This wall closes the front of a furnace casing and carries both the retort's water-cooled collar and the door, 15 a year; positions are x to the right and z up from the retort's axis. It mates with:
- six M10 collar studs on radius 430, every 60° from the x axis, with 13 mm weld beads, and a neck of 294 outside radius that grows by up to 5;
- six M12 post studs at x ±616, z −410, 50 and 510, with 15.5 mm beads;
- hinge lugs reaching from x 600 to 680, pins at z −424 and 478;
- a hinge bar, 25 wide, 20 deep and 990 long, welded behind the right edge from x 655 to 680, which stiffens it at both hinges;
- a door switch on two M5 screws at radius 504, 27 either side of the 135° line, and pipe clamps on M6 screws at (526, −280), (526, 380) and (244, −438).

The casing spans z −450 to 550 and x ±652, the open door loads each hinge with 1.25 kN, and the heating retort tilts the collar by a quarter of a degree.

The plate has two opposed duties: it holds the door, yet must give as the retort tilts. A quarter of a degree over the 430 mm stud radius is only about 2 mm, which a flat 6 mm sheet follows. Ribs round the collar would fight it, so there are none.

The collar keeps it cool, so S235 will do. One laser cut gives the outline and all holes, and only the M5 and M6 threads are tapped afterwards, in a jig. The model draws these five holes at thread size, 5 and 6 mm; the laser must cut them at 4.2 and 5 mm, or there is nothing left to tap.

It measures 1,338 × 1,000 mm and is not symmetrical: the left edge stops at 658, just past the casing, and the right runs to 680 under the hinge lugs. The central hole of 624 leaves 18 mm round the cold neck. Stud holes are 14.5 and 17 mm, the beads plus 1.5, so that the plate lies flat in spite of the weld beads.

The model, in FreeCAD:

```python
"""Front plate."""

import FreeCAD as App
import Part
from FreeCAD import Vector

Z = Vector(0, 0, 1)
SIDES = (-1, 1)
STUD_COLLAR, STUD_PLAY = {10: (13, 4), 12: (15.5, 4.5)}, 1.5  # ISO 13918 PD: the weld's collar, across and high; its play in a hole
WIDTH = 1300
LEG_WALL = 4
POST = 60
PLATE_W, PLATE_T, PLATE_LAP = 1316, 6, 22  # the plate runs on past the frame to carry the hinges
POST_X = WIDTH / 2 - LEG_WALL - POST / 2
CASE_Z0 = 650
CASE_Z1 = 1650
PLATE_STUD_ZS = (690, 1150, 1610)
AXIS_Z = 1100
JACKET_R = 312
RETORT_STUD_R = 430
SWITCH_ANGLE = 135
SWITCH_R = 496
PIPE_X = 540
WATER_OUT = (150, 110, 609)
RETURN_Z, RETURN_KNEE_X, PIPE_CLAMP_ZS, PIPE_CLAMP_SCREW_X = 698, 370, (820, 1480), -14


def front(x, z):
    """A point on the plate, y up from the retort's axis."""
    return Vector(x, z - AXIS_Z, 0)


def on_axis(angle, r, side=0):
    """A point on a circle round the retort's axis, moved sideways by side."""
    return App.Rotation(Z, angle).multVec(Vector(r, side, 0))


PLATE_STUDS = [front(s * POST_X, z) for s in SIDES for z in PLATE_STUD_ZS]
RETORT_STUDS = [on_axis(a, RETORT_STUD_R) for a in range(0, 360, 60)]
SWITCH_SCREWS = [on_axis(SWITCH_ANGLE, SWITCH_R + 8, s * 27) for s in SIDES]
RETURN_KNEE = front(RETURN_KNEE_X, RETURN_Z)
PIPE_SLOPE = front(WATER_OUT[0], WATER_OUT[2]) - RETURN_KNEE
PIPE_CLAMP_HOLES = [front(PIPE_X + PIPE_CLAMP_SCREW_X, z) for z in PIPE_CLAMP_ZS]
PIPE_CLAMP_HOLES += [RETURN_KNEE + PIPE_SLOPE * 0.55 + Z.cross(PIPE_SLOPE) * (PIPE_CLAMP_SCREW_X / PIPE_SLOPE.Length)]


def pad(w, h, r, t, corner):
    """A plate with corner radius r and thickness t, from its low corner."""
    box = Part.makeBox(w, h, t, corner)
    return box.makeFillet(r, [e for e in box.Edges if e.BoundBox.ZLength > t / 2])


def drill(d, points):
    """Cutters for holes through the plate."""
    return [Part.makeCylinder(d / 2, PLATE_T + 2, p - Z) for p in points]


face = pad(PLATE_W + PLATE_LAP, CASE_Z1 - CASE_Z0, 4, PLATE_T, front(-PLATE_W / 2, CASE_Z0))
holes = drill(2 * JACKET_R, [Vector(0, 0, 0)])
holes += drill(STUD_COLLAR[12][0] + STUD_PLAY, PLATE_STUDS)
holes += drill(STUD_COLLAR[10][0] + STUD_PLAY, RETORT_STUDS)
holes += drill(5, SWITCH_SCREWS)
holes += drill(6, PIPE_CLAMP_HOLES)

result = face.cut(holes)
Part.show(result)
```
